This plate is a robot hand's palm; it carries five digits and their servos.

Datum: the hand's foot on the wrist axis; x right, z up, from the front.
- Lug pairs (x, z, clockwise lean): (-28.8, 70.1, -8°), (-14, 80.7, -4°), (1.4, 86.1, 0°), (17.7, 76.9, 4°), thumb (33, 41.7, 111°). Lugs are 3 mm thick, ±4 mm from centre, with tabs 2.6 to 7.4 mm either side of an M2 screw.
- Servos: 22.3 x 12 mm, ear holes 27.8 mm apart, 3 mm wide lead at the end nearer the output (6 mm). Finger outputs lie 33.9 mm below the lug centres, lead end down; thumb output (-5, 27.8), lead end at 158° anticlockwise from x.
- M2 posts: (-27.4, 60), (16.9, 66.7), (-19.5, 18.4), (20.7, 29), (-22.5, 59.6), (11.6, 66), (-24.2, 23.4), (15.8, 29.5).

Blocked fingers each push up to 21 N lengthwise, 18 mm behind. Yearly: 1,000; no tooling.

Each blocked finger bends the plate with up to roughly 21 x 20 = 420 N mm, taken to the plate's middle, between its servo and its lugs. Slots and windows leave sharp inner corners there, where acrylic would crack. I take 3.5 mm aluminium 5052-H32, laser-cut and anodised black.

Neighbouring finger servos leave only 1 to 3 mm between their cases, too little for a web. Their four openings therefore join into one stepped window, with 0.2 mm of play round each case. The thumb's servo has its own window.

At each lead end a notch, 3.6 mm wide and 1.3 mm deep, lets the wires through. It runs on as a 2.5 mm slot to that ear's screw. The other finger ears get tapped M2 holes, so no nuts are needed there.

Lug slots are 0.3 mm larger than the tabs. The outline follows the knuckles in steps and carries a wing for the thumb, about 83 x 85 mm in all.

The part in build123d (millimetres):

```python
"""Palm plate, drawn flat as seen from the front: y here is the datum's z, and the plate's back lies on z = 0."""

import math
from functools import cache
from build123d import *

ACRYLIC = 3.5  # black cast sheet
PALM_T = 3.5  # aluminium plate: it carries the thrust of all five rods between servos and lugs
LUG_T = 3
M2_HOLE = 2.2
SLOT_PLAY = 0.3
JOINT_FLOAT = 0.1
JOINT_JOURNAL = ACRYLIC + 2 * JOINT_FLOAT
KNUCKLE_FLANGE_T = 1.3
SERVO_L, SERVO_W, SERVO_AXIS = 22.3, 12, 6
SERVO_EAR_PITCH = 27.8
SERVO_MID = SERVO_AXIS - SERVO_L / 2
SERVO_EAR_X = (SERVO_MID + SERVO_EAR_PITCH / 2, SERVO_MID - SERVO_EAR_PITCH / 2)
FINGERS = {"little": (-28.8, 70.1, -8), "ring": (-14, 80.7, -4), "middle": (1.4, 86.1, 0), "index": (17.7, 76.9, 4)}  # lug centre, fan
THUMB = (33, 41.7, 111)
SERVO_DROP = 33.9  # lug centre to the servo's output
THUMB_SERVO = (-5, 27.8, 158)
PALM_EDGE = [(-22.5, 10.3, 6), (24, 10.3, 7), (27.5, 21.5, 8), (39.2, 30.5, 4), (44.7, 45.3, 2), (31.5, 55, 6), (27, 68, 10),
             (27.5, 85.5, 3), (10, 86.7), (10, 93.7), (8.3, 95.4), (-5.4, 95.4), (-7.2, 93.6), (-7.2, 90.5), (-21.4, 89.5),
             (-23.1, 87.6), (-22.7, 80.3), (-39.3, 78, 2.5), (-31.7, 24, 3), (-25.5, 18.5, 5)]
WINDOW_PLAY = 0.2
LEAD_NOTCH_W, LEAD_NOTCH_L, EAR_SLOT_W = 3.6, 1.3, 2.5  # lets a servo's lead through the palm, and runs on to the ear's screw
TAB_IN = 2.6
TAB_OUT = 7.4
UPPER_PAD_POSTS = [(-22.5, 59.6), (11.6, 66)]
LOWER_PAD_POSTS = [(-24.2, 23.4), (15.8, 29.5)]
PAD_POSTS = UPPER_PAD_POSTS + LOWER_PAD_POSTS
COVER_POSTS = [(-27.4, 60), (16.9, 66.7), (-19.5, 18.4), (20.7, 29)]
LUG_IN = (JOINT_JOURNAL + KNUCKLE_FLANGE_T) / 2


def swing(point, angle, origin=(0, 0)):
    """A point turned clockwise by angle, then moved to origin."""
    c, s = math.cos(math.radians(angle)), math.sin(math.radians(angle))
    return (origin[0] + point[0] * c + point[1] * s, origin[1] - point[0] * s + point[1] * c)


def outline(corners):
    """A face from corners (x, y) or (x, y, radius)."""
    runs = []
    for before, here, after in zip(corners[-1:] + corners[:-1], corners, corners[1:] + corners[:1]):
        p = Vector(*here[:2])
        if len(here) == 2:
            runs.append([p])
            continue
        a, b = ((Vector(*q[:2]) - p).normalized() for q in (before, after))
        half = math.acos(a.dot(b)) / 2
        reach = here[2] / math.tan(half)
        runs.append([p + a * reach, p + (a + b).normalized() * (here[2] / math.sin(half) - here[2]), p + b * reach])
    return closed(runs)


def closed(runs):
    """A face from corner points and three-point arcs, joined by straight lines."""
    with BuildSketch() as sketch:
        with BuildLine():
            for run, following in zip(runs, runs[1:] + runs[:1]):
                if len(run) == 3:
                    ThreePointArc(*run)
                if (run[-1] - following[0]).length > 1e-6:
                    Line(run[-1], following[0])
        make_face()
    face = sketch.sketch.face()
    return face if face.normal_at().Z > 0 else -face


def on_digit(digit, across, along):
    """A point of the palm, measured from a digit's lug centre."""
    return swing((across, along), digit[2], digit[:2])


def servo_corners(play):
    """Corners of each finger servo's case on the palm: lower left, lower right, upper right, upper left."""
    half, low, high = SERVO_W / 2 + play, -SERVO_DROP - SERVO_AXIS - play, -SERVO_DROP - SERVO_AXIS + SERVO_L + play
    return [[on_digit(f, *p) for p in ((-half, low), (half, low), (half, high), (-half, high))] for f in FINGERS.values()]


def plate(profile, thickness, holes=()):
    """A flat piece from its profile, with holes (x, y, diameter) or (x, y, diameter, countersink)."""
    with BuildPart() as part:
        extrude(profile, thickness, dir=(0, 0, 1))
        for x, y, d, *countersink in holes:
            with Locations((x, y, thickness)):
                if countersink:
                    CounterSinkHole(d / 2, countersink[0] / 2, counter_sink_angle=90)
                else:
                    Hole(d / 2)
    return part.part


def thumb_servo_point(x, y=0):
    return swing((x, y), -THUMB_SERVO[2], THUMB_SERVO[:2])


DIGITS = {**FINGERS, "thumb": THUMB}
LUG_PLACES = [(digit, side * (LUG_IN + LUG_T / 2)) for digit in DIGITS.values() for side in (-1, 1)]
PALM_HOLES = ([(*on_digit(digit, across, 0), M2_HOLE) for digit, across in LUG_PLACES] + [(*p, M2_HOLE) for p in COVER_POSTS + PAD_POSTS]
              + [(*on_digit(f, 0, -SERVO_DROP - SERVO_EAR_X[1]), 2) for f in FINGERS.values()] + [(*thumb_servo_point(SERVO_EAR_X[1]), M2_HOLE)])
SERVO_SEATS = [(on_digit(f, 0, -SERVO_DROP), -90 - f[2]) for f in FINGERS.values()] + [(THUMB_SERVO[:2], THUMB_SERVO[2])]  # output, way of the lead


@cache
def make_palm_plate():
    cases = servo_corners(WINDOW_PLAY)
    with BuildSketch() as profile:
        add(outline(PALM_EDGE))
        add(outline([p for case in cases for p in case[:2]] + [p for case in reversed(cases) for p in case[2:]]), mode=Mode.SUBTRACT)
        with Locations(thumb_servo_point(SERVO_MID)):
            Rectangle(SERVO_L + 2 * WINDOW_PLAY, SERVO_W + 2 * WINDOW_PLAY, THUMB_SERVO[2], mode=Mode.SUBTRACT)
        for output, turn in SERVO_SEATS:
            with Locations(Pos(output) * Rot(0, 0, turn)):
                with Locations((SERVO_AXIS + WINDOW_PLAY, 0)):
                    Rectangle(2 * LEAD_NOTCH_L, LEAD_NOTCH_W, mode=Mode.SUBTRACT)
                SlotCenterPoint((SERVO_AXIS, 0), (SERVO_EAR_X[0], 0), EAR_SLOT_W, mode=Mode.SUBTRACT)
        for digit, across in LUG_PLACES:
            with Locations(*[on_digit(digit, across, k * (TAB_IN + TAB_OUT) / 2) for k in (-1, 1)]):
                Rectangle(LUG_T + SLOT_PLAY, TAB_OUT - TAB_IN + SLOT_PLAY, -digit[2], mode=Mode.SUBTRACT)
    return plate(profile.sketch, PALM_T, PALM_HOLES)


result = make_palm_plate()
```
